A plush toy dog should notice a pat on its head, so a sensing electrode lies under the crown, 100,000 a year. It lies on a flat, 24 mm across, on top of the plastic skull; a 1 mm wire comes up through a 3 mm hole whose centre is 7 mm from the middle of that flat, and is soldered to it. Over it lie about 11 mm of soft filling and cloth, which a pat squeezes down, and there is no load beyond that.

Area is what counts here, since the hand's capacitance grows with it and shrinks with distance. A 20 mm disc nearly fills the flat and still leaves 2 mm of margin all round. Placing it by hand may use about 1 mm of that, since the 1 mm wire has only so much room to each side in the skull's 3 mm hole.

Through 11 mm of padding the formula for parallel plates gives only about 0.25 pF (8.85 pF/m × 314 mm² / 11 mm). That rises to 0.9 pF when a pat presses the padding down to 3 mm. Both are lower bounds: the formula leaves out the field round the disc's edge, which more than doubles the first value and adds less, in proportion, to the second. So the rise is less than fourfold, and stays under 1 pF. The signal is small, so the threshold must be set by test.

Brass takes solder without plating. At 0.3 mm the disc is stiff enough to stay flat in handling and thin enough not to be felt. A 1.2 mm hole, 7 mm off centre, lets the wire through straight above the skull's hole. Disc and hole come from one stroke of a die, with no bends or second operation.

CAD program (FreeCAD, mm):

```python
"""Touch plate."""

import FreeCAD as App
import Part
from FreeCAD import Vector

WIRE_D = 1
TOUCH_D, TOUCH_THICK, TOUCH_WIRE = 20, 0.3, 7


plate = Part.makeCylinder(TOUCH_D / 2, TOUCH_THICK)
hole = Part.makeCylinder(WIRE_D / 2 + 0.1, TOUCH_THICK + 2, Vector(0, TOUCH_WIRE, -1))

result = plate.cut(hole)
Part.show(result)
```
